Wherever a cross axle in a toy building robot has an empty place between two blocks or at its end, this piece fills one 8 mm step of the grid and stops the axle from creeping; in one place three of them stand in a row between beams 24.2 mm apart. The axle is 4.7 mm over its tips with 1.8 mm arms, the piece must turn with it and come off by hand from either end, and the nearest surface lies 3.8 mm from the axis. It sees at most the robot's weight of 3.4 N along the axle, works indoors, and is needed 660,000 times a year.

At 660,000 a year the mould has to be as simple as it can be, so the piece is a plain ring that opens between two plates, with no side cores.

It is 7.8 mm long. Three in a row take 23.4 mm of the 24.2 mm, so they never push the beams apart. The diameter is 7.4 mm at mid-length, which clears the nearest surface by 0.1 mm and leaves 1.4 mm of wall outside the tips of the cross.

Inside and outside both taper by 0.6° toward or from the middle. The bore is therefore 0.06 mm tight on the axle only at its waist and slightly open at each mouth. The axle enters easily from either end and is gripped in the middle. ABS gives a firmer grip on the axle than a slippery plastic would.

The part in CadQuery (millimetres):

```python
"""Sleeve."""

import math
import cadquery as cq

U = 8
DRAFT = 0.6
SLOPE = math.tan(math.radians(DRAFT))
BEAM_W, BEAM_H = 7.4, 7.8
AXLE, AXLE_ARM, AXLE_TIGHT = 4.7, 1.8, 0.06


def cross(plane, grow=0.0):
    """The section of a cross axle."""
    a = (AXLE_ARM + grow) / 2
    r = (AXLE + grow) / 2
    e = math.sqrt(r**2 - a**2)
    return (
        plane.moveTo(e, -a)
        .threePointArc((r, 0), (e, a))
        .lineTo(a, a)
        .lineTo(a, e)
        .threePointArc((0, r), (-a, e))
        .lineTo(-a, a)
        .lineTo(-e, a)
        .threePointArc((-r, 0), (-e, -a))
        .lineTo(-a, -a)
        .lineTo(-a, -e)
        .threePointArc((0, -r), (a, -e))
        .lineTo(a, -a)
        .close()
    )


def cross_hole(length=U):
    """A through hole along Z that grips a cross axle at its waist."""
    depth = length / 2
    waist = cross(cq.Workplane("XY"), -AXLE_TIGHT)
    mouth = cross(waist.workplane(offset=depth), 2 * SLOPE * depth - AXLE_TIGHT)
    return mouth.loft(combine=False).mirror("XY", union=True)


def ring(d=BEAM_W):
    h = BEAM_H / 2
    end = d / 2 - SLOPE * h
    return (
        cq.Workplane("XZ")
        .polyline([(0, -h), (end, -h), (d / 2, 0), (end, h), (0, h)])
        .close()
        .revolve(360, (0, 0), (0, 1))
    )


def make_sleeve():
    return ring().cut(cross_hole())


result = make_sleeve()
```
